- Keeps a battery pack from rattling in the belly of a robot vacuum.
- Pack: 200 g, 37 x 70 x 37 mm high; its long edges are rounded to 9.2 mm, so the flat part of its top is 18.6 mm wide.
- Bay: flat roof, 37.4 x 90 mm; 1.1 mm of room between roof and pack once the door below is shut.
- The pack's height may vary by 0.3 mm.
- An opening in the roof for the pack's plug begins 38 mm from the pack's middle, along its length.
- The pack is pushed up from below and changed a few times in the robot's life.
- 100,000 a year.

A soft pad in the roof takes up the pack's tolerance, so the door need not fit tightly. Foam 1.5 mm thick in a 1.1 mm gap is squeezed by 27%. A pack that is 0.3 mm low is still touched, and one that is 0.3 mm high still lets the door close.

The pad is 30 mm across the pack and 36 along it. Across, it covers the whole flat top with some margin. Along, it ends 18 mm from the pack's middle, 20 mm short of the plug's opening. Corners of 3 mm are less likely to peel.

It is die cut from sheet and glued to the roof, where it stays when the pack is changed.

The part in build123d (millimetres):

```python
"""Battery pad."""

import math
from build123d import *

DRAFT = 1
PACK_PAD = (30, 36, 1.5)


def oblong(x0, x1, y0, y1, r=0, grow=0):
    with BuildSketch() as s:
        with Locations(((x0 + x1) / 2, (y0 + y1) / 2)):
            size = abs(x1 - x0) + 2 * grow, abs(y1 - y0) + 2 * grow
            RectangleRounded(*size, r) if r else Rectangle(*size)
    return s.sketch


def centred(length, width, r=0, at=(0, 0)):
    return oblong(at[0] - length / 2, at[0] + length / 2, at[1] - width / 2, at[1] + width / 2, r)


def tapered(sketches, z0, z1, draft=DRAFT, on=Plane.XY, r0=0, r1=0):
    """Solids extruded from z0 to z1, whose sides lean in by the draft on the way; r0 and r1 round the edges of those two ends."""
    base, solids = on.offset(z0), []
    way = base.z_dir * math.copysign(1, z1 - z0)
    for sketch in sketches if isinstance(sketches, list) else [sketches]:
        for face in sketch.faces():
            solid = Solid.extrude(base.location * face, way * abs(z1 - z0))
            sides = [f for f in solid.faces() if abs(f.normal_at().dot(way)) < 0.5]
            solid = solid.draft(sides, Plane(base.origin, z_dir=way), draft) if draft else solid
            for r, end in ((r0, 0), (r1, -1)):
                if r:
                    solid = solid.fillet(r, solid.faces().sort_by(Axis(base.origin, way))[end].edges())
            solids.append(solid)
    return solids


def blend(radius):
    """Rounds the corners in which the last feature meets the piece."""
    fillet(edges(Select.NEW), radius)


def pad(sketches, z0, z1, draft=DRAFT, on=Plane.XY, r0=0, r1=0, root=0):
    add(tapered(sketches, z0, z1, draft, on, r0, r1))
    if root:
        blend(root)


with BuildPart() as p:
    pad(centred(*PACK_PAD[:2], 3), 0, PACK_PAD[2], 0)

result = p.part
```
